- Job: the upper-arm member of a powered elbow trainer. It joins the motor and the elbow bearing to a cuff that slides along the arm. 30 a year.
- Datum: elbow axis, x up the arm, y to the left of it as seen from the outer side.
- Skin side: a 58 mm bearing housing with three M3 screws at radius 25 (110°, 230°, 350°). The bar must press on the bearing's 41 mm outer ring, which stands 0.025 to 0.1 mm out of the housing; everything inside 38 mm turns.
- Outer side: a flat motor plate lies over the housing screws. It takes M2.5 screws at (34.6, −15.4) and (52.7, −8.3). Two M2.5 motor screws pass at (47.3, 0) and (34.6, 32.2), and the motor must be able to shift slightly.
- Skin side, a socket holder: M2.5 at (27.4, −17.5) and (53, 3).
- The cuff slides on the bar by a tunnel 21.6 mm wide and 3.6 mm high. Its lock pin has a 6.8 mm neck and an 8.4 mm collar. It needs six positions from x = 123 to 155.
- Load: 8.4 Nm in the bar's plane, or 97 N sideways at x = 87, acting 57 mm toward the limb.

Every interface lies on one of two parallel faces, so this is a flat part: 6061-T6, laser-cut, drilled, tapped and powder-coated. The threads, the countersinks and the head's skin face are masked, as a coat of about 0.08 mm would clog the M2.5 threads and creep under the bearing's ring.

Twist sets the thickness. 97 N × 57 mm = 5.5 Nm; on 21 × 3 mm that is 5,500 / (0.30 × 21 × 3²) = 97 MPa of shear, against about 160 at yield. At 2 mm it would pass 200. Bending is mild: even with all 8.4 Nm at a lock seat the stress is 41 MPa.

The head is a 59 mm disc with a 38 mm bore, so its rim bears on the outer ring alone. The housing screws are countersunk, because the motor plate lies on them. A lobe reaches out to the far motor screw, and both motor holes are 3.1 mm so that the motor can find its axis. A 16 mm window saves weight.

The lock is a 7.2 mm slot with six 8.7 mm seats, 6.4 mm apart. The neck slides in the slot and the collar can't. The bar ends at x = 167.

The part in build123d (millimetres):

```python
"""Upper bar."""

import math
from collections import namedtuple
from itertools import pairwise
from build123d import *

UPPER_ANGLE = 32.5
DRIVE_ANGLE = 54
SERVO_HOLES = [(x, y) for x in (22, 44) for y in (-17.3, 17.3)]
SUNK = {2.5: 5.6, 3: 6.72, 4: 8.96}
SUNK_BELOW = 0.05  # where a face lies over the heads
SINK = {d: head + 2 * SUNK_BELOW for d, head in SUNK.items()}
CLEAR = {2.2: 2.5, 2.5: 2.7, 3: 3.4, 4: 4.5}
FLOAT_HOLE = 3.1  # for M2.5, wide enough for a servo to find its bearing's axis before it is tightened
PLATE_Y = (-34.5, 21)
PLATE_SCREWS = [(26.5, -27), (46, -27)]
BAR_WINDOW = (38, 14, 16)
BAR_W, BAR_T, BAR_CORNER = 21, 3, 5.5
UPPER_END = 167
SLOT_W, SEAT_D, SEAT_PITCH, UPPER_SEATS = 7.2, 8.7, 6.4, 6
OUTER_SHOULDER = 38
HOUSING_D = 58
HOUSING_SCREW_R = 25
HOUSING_SCREWS = (110, 230, 350)
HOLDER_SCREWS = [(27.4, -17.5), (53, 3)]
Oval = namedtuple("Oval", "left right depth r_left r_right top")
Cuff = namedtuple("Cuff", "at half notch loop legs oval webbing pads stripe short wing liner screws")
FLOOR = 7
ARM_SLIDER = Cuff(140.5, 27, 23, 30.5, 25, Oval(-66, 65, 110, 52, 52, -FLOOR), 38, 43, 12, 1, (-24, 27), (-30, 33), (-8.5, 19))
ARM_BUTTON = -17.5
Run = namedtuple("Run", "x y heading length bend")  # bend: 1 / radius, positive to the left, 0 on a line


def along(run, s):
    if not run.bend:
        return run.x + s * math.cos(run.heading), run.y + s * math.sin(run.heading)
    to = run.heading + s * run.bend
    return run.x + (math.sin(to) - math.sin(run.heading)) / run.bend, run.y - (math.cos(to) - math.cos(run.heading)) / run.bend


def belt(*wheels):
    """The way of a belt past wheels (x, y, r). It rounds a wheel anticlockwise if r is positive, and skips one that it doesn't touch."""
    spans = []
    for (x0, y0, r0), (x1, y1, r1) in pairwise(wheels):
        apart = math.hypot(x1 - x0, y1 - y0)
        heading = math.atan2(y1 - y0, x1 - x0) - math.asin((r1 - r0) / apart)
        spans.append(Run(x0 + r0 * math.sin(heading), y0 - r0 * math.cos(heading), heading, math.sqrt(apart**2 - (r1 - r0) ** 2), 0))
    path = spans[:1]
    for k, (a, b) in enumerate(pairwise(spans), 1):
        if r := wheels[k][2]:
            wrap = (b.heading - a.heading) * math.copysign(1, r) % math.tau
            if not 0.03 < wrap < 5.8:
                return belt(*wheels[:k], *wheels[k + 1 :])
            path.append(Run(*along(a, a.length), a.heading, wrap * abs(r), 1 / r))
        path.append(b)
    return path


def edges_of(path):
    return [Edge.make_three_point_arc(*(along(r, r.length * f) for f in (0, 0.5, 1))) if r.bend else Edge.make_line(along(r, 0), along(r, r.length)) for r in path]


def outline(*wheels):
    """The face inside a closed belt."""
    return Face(Wire(edges_of(belt(*wheels, *wheels[:2])[:-1])))


def polar(r, angle):
    return r * math.cos(math.radians(angle)), r * math.sin(math.radians(angle))


def turned(point, angle):
    return tuple(Vector(point).rotate(Axis.Z, angle))[:2]


HOUSING_HOLES = [polar(HOUSING_SCREW_R, a) for a in HOUSING_SCREWS]


def at_height(points, z):
    return [(x, y, z) for x, y in points]


def lock_track(seats):
    """The slot in which the lock pin's neck runs, and the seats that its collar drops into."""
    with BuildSketch() as track:
        with Locations(((seats[0] + seats[-1]) / 2, 0)):
            Rectangle(seats[-1] - seats[0], SLOT_W)
        with Locations(*((x, 0) for x in seats)):
            Circle(SEAT_D / 2)
    return track.sketch


UPPER_LOCK = ARM_SLIDER.at + ARM_BUTTON
UPPER_TRACK = [UPPER_LOCK + k * SEAT_PITCH for k in range(UPPER_SEATS)]
UPPER_BAR_TAPS = [turned(p, DRIVE_ANGLE - UPPER_ANGLE) for p in PLATE_SCREWS] + HOLDER_SCREWS
UPPER_BAR_HOLES = [turned(p, DRIVE_ANGLE - UPPER_ANGLE) for p in SERVO_HOLES[2:]]  # the servo's rear screws pass through bar and plate

half, r = BAR_W / 2, BAR_CORNER
lobe = [(*UPPER_BAR_HOLES[1], PLATE_Y[1] - SERVO_HOLES[3][1]), (*turned((25, PLATE_Y[1] + 6), DRIVE_ANGLE - UPPER_ANGLE), -6)]  # under the plate
with BuildPart() as part:
    with BuildSketch():
        add(outline((0, 0, HOUSING_D / 2 + 0.5), (62, -half - 12, -12), (UPPER_END - r, r - half, r), (UPPER_END - r, half - r, r), (65, half + 12, -12), *lobe))
        Circle(OUTER_SHOULDER / 2, mode=Mode.SUBTRACT)
        with Locations(BAR_WINDOW[:2]):
            Circle(BAR_WINDOW[2] / 2, mode=Mode.SUBTRACT)
        add(lock_track(UPPER_TRACK), mode=Mode.SUBTRACT)
    extrude(amount=BAR_T)
    with Locations(*UPPER_BAR_TAPS):
        Hole(2.5 / 2)
    with Locations(*UPPER_BAR_HOLES):
        Hole(FLOAT_HOLE / 2)
    with Locations(*at_height(HOUSING_HOLES, BAR_T)):
        CounterSinkHole(CLEAR[3] / 2, SINK[3] / 2, counter_sink_angle=90)

result = part.part
```
